- Protects the three leads of a motor where they run along a quadcopter's arm. There are four arms to a craft, so 6,000 a year.
- Distances are from the motor's axis, along the arm's flat top.
- The leads are 1.8 mm thick and lie side by side, 1.85 mm apart between centres, on the arm's centre line.
- The motor turns within a radius of 13.4 mm. The frame's plate begins at 68 mm.
- The arm's flat top is narrowest at 16 mm, where it is 7.5 mm wide; it widens towards the frame.
- Threats: grass, grit and light brushes with gates. The pilot wants to see a damaged lead without taking anything apart.
- It must come off by hand when a motor is changed.

The leads take 2 × 1.85 + 1.8 = 5.5 mm of width. A channel 6 mm wide inside gives 0.25 mm on each side. With 0.6 mm walls it is 7.2 mm outside, just within the arm's 7.5 mm flat.

It is 3.6 mm high, which gives 3 mm of height inside for leads 1.8 mm thick. The bottom is open, so the cover drops over leads already in place and lifts off without unsoldering. Bevelled upper corners let grass slide past.

The channel doesn't grip the arm or the leads. Clear tape, wrapped round cover and arm near each end, holds it down and is peeled off by hand to change a motor. Without the tape the cover can lift into the propeller.

Clear polycarbonate shows the leads and stands knocks. The section is the same all along, so the cover is sawn from extruded channel. Only the sawn ends need deburring, so that they don't chafe the leads.

I cut it 44 mm long, to lie from 16 to 60 mm. That clears the motor by 2.6 mm and leaves 8 mm before the frame's plate, where the leads can start to climb.

The model, in CadQuery:

```python
"""Wire cover. x runs from its frame end, 60 mm from the motor's axis, towards the motor; z = 0 is the arm's flat top."""

import cadquery as cq

COVER_L = 44
COVER_W = 7.2
COVER_H = 3.6
COVER_WALL = 0.6
COVER_BEVEL = 0.8

COVER_OUTLINE = [(s * (COVER_W / 2 - w - dx), z) for w, way in ((0, 1), (COVER_WALL, -1)) for s in (way, -way) for dx, z in
                 [(0, 0), (0, COVER_H - COVER_BEVEL - 0.4 * w), (COVER_BEVEL - 0.6 * w, COVER_H - w)][::s * way]]

cover = cq.Workplane("YZ").polyline(COVER_OUTLINE).close().extrude(COVER_L)

result = cover
```
